This holder hangs under a screwdriver's nose bracket and joins the bit guide, the jaw body and a swinging feed arm. Datum: bit axis, and down from the bracket.

- Bracket: sleeve 15.97 outside to 2 down, then M14 x 1 from 4 to 14; 3 mm dowel 12.5 in front, standing out 5.
- Jaw body's top face: 50 down. Its 12 mm spigot rises 17, with a 7 long bush on it. An M3 cross screw 6.5 above that face, 6.6 off centre, carries it; an M4 set screw 11 above takes up play.
- Bit: 6 mm; its 6.35 hexagon shank, 7.3 over the corners, goes in from below through the holder, with body and bush out.
- Feed axis: 30° forward, meeting the bit axis 102 down. Along it from there: arm's top stop at 74; feed pipe's spigot, 13.47 x 10.9, just above.
- Arm: 17 wide, on a 4 mm pin at 67.5 along, 11.5 outward; swings 15° outward.
- A 3 mm cover closes one side.
- Jam load: 165 N down the bit axis. 300 a year.

Two axes at 30° must agree in one piece, so the holder is profiled from plate. It is bored from both ends for the bit, then set on an angle plate for the pipe seat and fork. 7075-T6 gives strong M14 and M3 threads and stiff, thin fork cheeks at low mass; it is black anodised.

The upper bore takes the sleeve's shoulder and thread. The lower one is 12 mm and 24.3 deep: 17 for the spigot, 7 for the bush and 0.3 of play, so the bush comes out with the body.

The pipe seat is 13.5 x 11 and opens into the fork, leaving the pipe 0.1 mm above the arm. Two M3 set screws hold the pipe.

The fork is 17.2 mm wide in a 26 mm body. That leaves cheeks of 2.9 and 5.9 mm, the thin one on the cover's side. The pin's hole is reamed 0.03 mm under size, so the pin stays put.

CAD program (CadQuery, mm):

```python
"""Arm holder. z runs up the bit axis from the jaw body's top face, so the bracket is at z = 50; forward is -x, the cover's side -y.

Z_BASE, Z_HOLDER, SWING's crossing and the heights of the side screws and side dowel count from 144 below the bracket.
"""

import math
import cadquery as cq

Z_BASE = 144
LEAD = 0.3
CORNER = 3.2
DOWEL_SLIP = 3.05
DOWEL_L = 10
PIN_PRESS = 0.03  # holes for hardened pins that carry a moving part are reamed under size
HEAD_DOWEL_X = -12.5
FEED_ANGLE = 30
SHANK_WAY = 8
BUSH_L, BUSH_PLAY = 7, 0.3  # the bush lies on the body's spigot and comes out with it
BLOCK_W = 29
SPIGOT_D = 12
SPIGOT_L = 17
SPIGOT_SCREW_Z = 11
COTTER_Y = -6.6
COTTER_Z = 6.5
SHORT_COTTER = 20
BODY_T = 17
PIPE_SEAT = (13.5, 11)
Z_HOLDER, HOLDER_X, SIDE_PLATE_T, HOLDER_A, HOLDER_FRONT = 94, (-20, 10), 3, (60, 74, 85), -17.5
ARM_PIVOT = (67.5, -11.5)
ARM_PIN = (4, 24)
SIDE_SCREWS, SIDE_DOWEL, PIPE_SCREW = ((-27, 120), (-13.5, 103), (5.5, 104)), (5.5, 98.5), (82, 3.5)
SWING_CROSSING = 42
X, Y, Z = cq.Vector(1, 0, 0), cq.Vector(0, 1, 0), cq.Vector(0, 0, 1)
PITCH = {2.5: 0.45, 3: 0.5, 4: 0.7, 5: 0.8, 6: 1, 8: 1.25}
CLEARANCE = {3: (3.4, 6), 4: (4.5, 7.5), 5: (5.5, 9.5)}  # hole and counterbore


def feed(a, b, crossing=0):
    """x and z of a place along the feed."""
    sin, cos = math.sin(math.radians(FEED_ANGLE)), math.cos(math.radians(FEED_ANGLE))
    return b * cos - a * sin, crossing + a * cos + b * sin


def at_y(xz, y=0):
    return cq.Vector(xz[0], y, xz[1])


ALONG, ACROSS = at_y(feed(1, 0)), at_y(feed(0, 1))


def drill(body, spots, way, *steps, point=0, lead=0):
    """Stepped holes from the spots along way; a step is (diameter, depth), point the drill's angle in a blind hole."""
    for spot in map(cq.Vector, spots):
        for d, depth in steps:
            body = body.cut(cq.Solid.makeCylinder(d / 2, depth, spot, way))
        if lead:
            r = steps[0][0] / 2
            body = body.cut(cq.Solid.makeCone(r + lead, r - lead, 2 * lead, spot, way))
        if point:
            tip = d / 2 / math.tan(math.radians(point / 2))
            body = body.cut(cq.Solid.makeCone(d / 2, 0, tip, spot + way * depth, way))
    return body


def tap(body, spots, way, d, depth):
    """Blind threads, drilled two pitches deeper."""
    return drill(body, spots, way, (d, depth), (d - PITCH[d], depth + 2 * PITCH[d]), point=140)


def ream(body, spots, way, d, depth):
    """Blind dowel holes with a lead-in."""
    return drill(body, spots, way, (d, depth), (d - 0.2, depth + 0.6), point=140, lead=LEAD)


def both(y):
    return -y, y


def head_bores(body, high, back):
    """Seats of the guide sleeve above and of bush and spigot below, with dowel and set screw."""
    body = drill(body, [(0, 0, high)], -Z, (16, 3), (14, 15), (13, 17.5), (SHANK_WAY, high), lead=LEAD)
    body = drill(body, [(0, 0, 0)], Z, (SPIGOT_D, SPIGOT_L + BUSH_L + BUSH_PLAY), lead=LEAD)
    body = ream(body, [(HEAD_DOWEL_X, 0, high)], -Z, DOWEL_SLIP, DOWEL_L / 2 + 0.5)
    return drill(body, [(back, 0, SPIGOT_SCREW_Z)], -X, (4, back))


HOLDER_CROSSING, HOLDER_Y = SWING_CROSSING - Z_HOLDER, (SIDE_PLATE_T - BLOCK_W / 2, BLOCK_W / 2)


def holder_block(high):
    (front, back), (low, under, over), c = HOLDER_X, HOLDER_A, HOLDER_CROSSING
    at_front = lambda a: feed(a, (front - feed(a, 0)[0]) / ACROSS.x, c)
    corners = [(back - 7, 0), (back, 4), (back, high), (front, high), at_front(over), feed(over, HOLDER_FRONT, c),
               feed(low, HOLDER_FRONT, c), feed(low, -2, c), feed(under, -2, c), at_front(under), (front, 9), (front + 5, 0)]
    return (
        cq.Workplane("XZ", origin=(0, HOLDER_Y[1], 0))
        .polyline(corners)
        .close()
        .extrude(HOLDER_Y[1] - HOLDER_Y[0])
        .edges("|Y")
        .filter(lambda e: any(math.dist((e.Center().x, e.Center().z), corners[k]) < 0.01 for k in (4, 8, 9)))
        .fillet(CORNER)
    )


def side_spots(places, y, z):
    return [cq.Vector(x, y, high - z) for x, high in places]


high, c = Z_BASE - Z_HOLDER, HOLDER_CROSSING
fork = (  # fork for the arm
    cq.Workplane(cq.Plane(at_y(feed(HOLDER_A[1], 0, c)), ACROSS, ALONG))
    .center(HOLDER_FRONT / 2, 0)
    .rect(-HOLDER_FRONT + 6, BODY_T + 0.2)
    .extrude(HOLDER_A[0] - HOLDER_A[1] - 1)
)
holder = holder_block(high).cut(fork)
holder = head_bores(holder, high, HOLDER_X[1])
holder = drill(holder, [(HOLDER_X[1], -COTTER_Y, COTTER_Z)], -X, (CLEARANCE[3][0], HOLDER_X[1] + 4))  # cotter screw
holder = tap(holder, [(HOLDER_X[1], -COTTER_Y, COTTER_Z)], -X, 3, SHORT_COTTER + 1)
holder = drill(holder, [at_y(feed(HOLDER_A[2], 0, c))], -ALONG, PIPE_SEAT, lead=LEAD)
holder = drill(holder, [at_y(feed(PIPE_SCREW[0], HOLDER_FRONT, c), y) for y in both(PIPE_SCREW[1])], ACROSS, (3, -HOLDER_FRONT))
holder = drill(holder, [at_y(feed(*ARM_PIVOT, c), HOLDER_Y[0])], Y, (ARM_PIN[0] - PIN_PRESS, BLOCK_W))
holder = tap(holder, side_spots(SIDE_SCREWS[:1], HOLDER_Y[0], Z_HOLDER), Y, 4, 6)
holder = tap(holder, side_spots(SIDE_SCREWS[1:], HOLDER_Y[0], Z_HOLDER), Y, 3, 4)
holder = ream(holder, side_spots([SIDE_DOWEL], HOLDER_Y[0], Z_HOLDER), Y, 2, 3)

result = holder
```
